The tail of a quadcopter hits the ground often, and both its antennas are there. Design the piece that holds them. The datum is the main deck's top face, midway between the two tail posts.

- Posts: 6 mm across, 23 mm apart, with a roof 25 mm above the deck. The deck ends 4.5 mm behind the posts' centres; between the posts a notch 14.8 mm wide cuts it back to 4.5 mm ahead of them.
- Video antenna: an SMA panel socket with a 6.35 mm thread and an 8 mm hexagon flange 2 mm thick. It points backward and must not turn when the antenna is tightened.
- Control antenna: a T of 1.6 mm wire, 150 mm across, to lie crosswise at least 25 mm behind the posts. Its middle is thicker, up to 5.6 mm, out to 18.6 mm each side. Its cable and small plug come from ahead.
- Propellers sweep 19 mm above the deck, from 33 mm off centre.
- Two 3.6 mm battery leads climb from ahead and leave through the middle of the roof's tail.
- It must survive knocks and come off without tools once the roof is open. 2,000 a year.

Because the tail takes knocks, I want the mount to flex and spring back, so it is moulded in TPU. Two sleeves bored 5.9 mm grip the 6 mm posts. At 24.8 mm long they are shut in by the roof, so no screws are needed.

A wall joins the sleeves. A hexagon pocket 2 mm deep in its front face keys the SMA flange. The socket sits low, 5.3 mm above the deck, so a spanner reaches its nut beneath the trusses.

Two open trusses reach back and hold the control antenna 30 mm behind the posts and 12.35 mm above the deck, below the propellers. Each ends in a 1.5 mm keyhole that grips the 1.6 mm wire. Its slit opens downward, so a wire that works loose drops away from the blades.

A window in the wall passes the antenna's plug. Above it a ramp 13 mm wide leads the battery leads up to the roof, with a small hood behind it. Most faces along the pull have draft, and a slide from below forms the keyholes.

The model, in CadQuery:

```python
"""Tail mount. Two sleeves with a wall and a hood between them, and two trusses that carry the T antenna. Moulded, as the shop prints no polyurethane"""

import math
import cadquery as cq

BUTTON_HEAD = 1.65  # the craft rests on its ISO 7380 M3 heads
BOTTOM_T = 2.5
ARM_T = 6
MIDDLE_T = 2
STANDOFF_D = 6
STANDOFF_L = 25
BOTTOM_Z = BUTTON_HEAD
ARM_Z = BOTTOM_Z + BOTTOM_T
MIDDLE_Z = ARM_Z + ARM_T
DECK_Z = MIDDLE_Z + MIDDLE_T
TAIL_POST = (11.5, 61.5)
DRAFT = 1
SLEEVE_D, SLEEVE_GRIP, MOUNT_WALL, SMA_FLANGE, MOUNT_DRAFT = 9.6, 0.1, 2.5, 2, 0.75
SLEEVE_L = STANDOFF_L - 0.2  # the sleeves are shut in between the decks
HOOD, HOOD_T = [(0, 3.3, 0), (14.5, 3.3, 0), (9.4, 8.4, 3), (6, 13.3, 8), (0, 13.3, 0)], 2.4
LEAD_RAMP = (13, 4, 7)  # width, run and rise of the slope that the battery leads climb to the top plate's fork
COAX_WINDOW = (13.4, 8, 4.4)  # height of its middle, width and height; it passes the T antenna's plug
TRUSS = [(9.6, 1, 0), (13.4, 1, 0), (15.4, 9.5, 6), (25.2, 33.6, 0.6), (20.3, 33.6, 0.6), (19, 29, 2), (6.5, 11.3, 2), (9.6, 4, 3)]
TRUSS_WINDOW = [(11.2, 6.6, 0.7), (13.3, 10.3, 2), (21.8, 30.6, 0.7), (9.3, 11.3, 1)]
TRUSS_TOP, TRUSS_UNDERSIDE = 17, [(0, 5), (4, 5), (9, 9.6), (36, 9.6)]
T_Y = 91.6
T_Z = 24.5
T_WIRE = 1.6
T_STRAIGHT = 26
T_GRIP, T_SLIT = 0.1, 1
SMA_AF = 8
SMA_HOLE = 6.6
SMA_H = 5.3  # it lies under the trusses, where fingers and a spanner reach the antenna's nut


def rounded(corners):
    """A flat outline through (x, y, radius) corners."""
    arcs = []
    for before, corner, after in zip(corners[-1:] + corners[:-1], corners, corners[1:] + corners[:1]):
        p, radius = cq.Vector(*corner[:2]), corner[2]
        a, b = (cq.Vector(*before[:2]) - p).normalized(), (cq.Vector(*after[:2]) - p).normalized()
        half = math.acos(max(-1, min(1, a.dot(b)))) / 2
        leg = radius / math.tan(half)
        arcs.append([p + a * leg, p + (a + b).normalized() * (radius / math.sin(half) - radius), p + b * leg] if radius else [p])
    edges = []
    for arc, following in zip(arcs, arcs[1:] + arcs[:1]):
        edges += [cq.Edge.makeThreePointArc(*arc)] if len(arc) > 1 else []
        edges.append(cq.Edge.makeLine(arc[-1], following[0]))
    return cq.Wire.assembleEdges(edges)


def symmetric(half):
    """The outline whose right half is given, from the centre line round to the centre line."""
    return rounded(half[1:-1] + [(-x, y, r) for x, y, r in half[-2:0:-1]])


def above(z, degrees):
    """All that lies over a level that climbs toward the tail."""
    return cq.Workplane("XY").transformed(offset=(0, 0, z), rotate=(degrees, 0, 0)).rect(200, 200).extrude(50)


def wall_back(z):
    """The face that the SMA nut bears on, as its y at a height."""
    return SMA_FLANGE + MOUNT_WALL + (z - SMA_H) * math.tan(math.radians(MOUNT_DRAFT))


post_x, low = TAIL_POST[0], TRUSS_UNDERSIDE[0][1] - 0.5
ramp_w, ramp_run, ramp_rise = LEAD_RAMP

r = SLEEVE_D / 2
sleeve = (
    cq.Workplane("XZ")
    .polyline([(0, 0), (r - TRUSS_TOP * math.tan(math.radians(MOUNT_DRAFT)), 0), (r, TRUSS_TOP), (r, STANDOFF_L), (0, STANDOFF_L)])
    .close()
    .revolve(360, (0, 0, 0), (0, 1, 0))
    .rotate((0, 0, 0), (0, 0, 1), -90)
    .translate((post_x, 0, 0))
)

wall = (
    cq.Workplane("YZ")
    .polyline([(0, 0), (wall_back(0), 0), (wall_back(STANDOFF_L), STANDOFF_L), (0, STANDOFF_L)])
    .close()
    .extrude(post_x, both=True)
)

truss_window = (
    cq.Workplane("XY", origin=(0, 0, low))
    .placeSketch(cq.Sketch().face(rounded(TRUSS_WINDOW)))
    .extrude(TRUSS_TOP - low, taper=MOUNT_DRAFT)
)

# the keyhole grips the antenna and opens downward, away from the propellers
wire_y, wire_z = T_Y - TAIL_POST[1], T_Z - DECK_Z
underside = (
    cq.Workplane("YZ")
    .polyline(TRUSS_UNDERSIDE[::-1] + [(0, 0), (TRUSS_UNDERSIDE[-1][0], 0)])
    .close()
    .extrude(T_STRAIGHT)
    .moveTo(wire_y, wire_z)
    .circle((T_WIRE - T_GRIP) / 2)
    .extrude(T_STRAIGHT)
    .moveTo(wire_y, wire_z - (TRUSS_TOP - low) / 2)
    .rect(T_SLIT, TRUSS_TOP - low)
    .extrude(T_STRAIGHT)
)

truss = (
    cq.Workplane("XY", origin=(0, 0, TRUSS_TOP))
    .placeSketch(cq.Sketch().face(rounded(TRUSS)))
    .extrude(-(TRUSS_TOP - low), taper=MOUNT_DRAFT)
    .cut(truss_window)
    .cut(above(TRUSS_TOP, -DRAFT))
    .cut(underside)
)

hood = cq.Solid.extrudeLinear(
    symmetric(HOOD).moved(cq.Location((0, 0, SLEEVE_L - HOOD_T), (1, 0, 0), DRAFT)),
    [],
    cq.Vector(0, 0, HOOD_T),
)

lead_ramp = (
    cq.Workplane("XZ")
    .moveTo(0, SLEEVE_L + (1 - ramp_rise) / 2)
    .rect(ramp_w, ramp_rise + 1)
    .workplane(offset=-ramp_run)
    .moveTo(0, SLEEVE_L + 0.5)
    .rect(ramp_w - 0.4, 1)
    .loft()
)

coax_window = (
    cq.Workplane("XZ", origin=(0, 0, COAX_WINDOW[0]))
    .placeSketch(cq.Sketch().rect(*COAX_WINDOW[1:]).vertices().fillet(1.5))
    .extrude(-SLEEVE_D / 2, taper=DRAFT)
)

mount = (
    truss.union(sleeve)
    .mirror("YZ", union=True)
    .union(wall)
    .union(hood)
    .cut(above(SLEEVE_L, -DRAFT))
    .cut(above(SLEEVE_L, DRAFT))
    .cut(lead_ramp)
    .cut(coax_window)
)

# the pocket keys the SMA socket's flange
mount = (
    mount.copyWorkplane(cq.Workplane("XZ", origin=(0, 0, SMA_H)))
    .polygon(6, SMA_AF / math.cos(math.pi / 6))
    .cutBlind(-SMA_FLANGE)
    .moveTo(0, 0)
    .circle(SMA_HOLE / 2)
    .cutThruAll()
)

result = (
    mount.copyWorkplane(cq.Workplane("XY"))
    .pushPoints([(post_x, 0), (-post_x, 0)])
    .circle((STANDOFF_D - SLEEVE_GRIP) / 2)
    .cutThruAll()
)
```
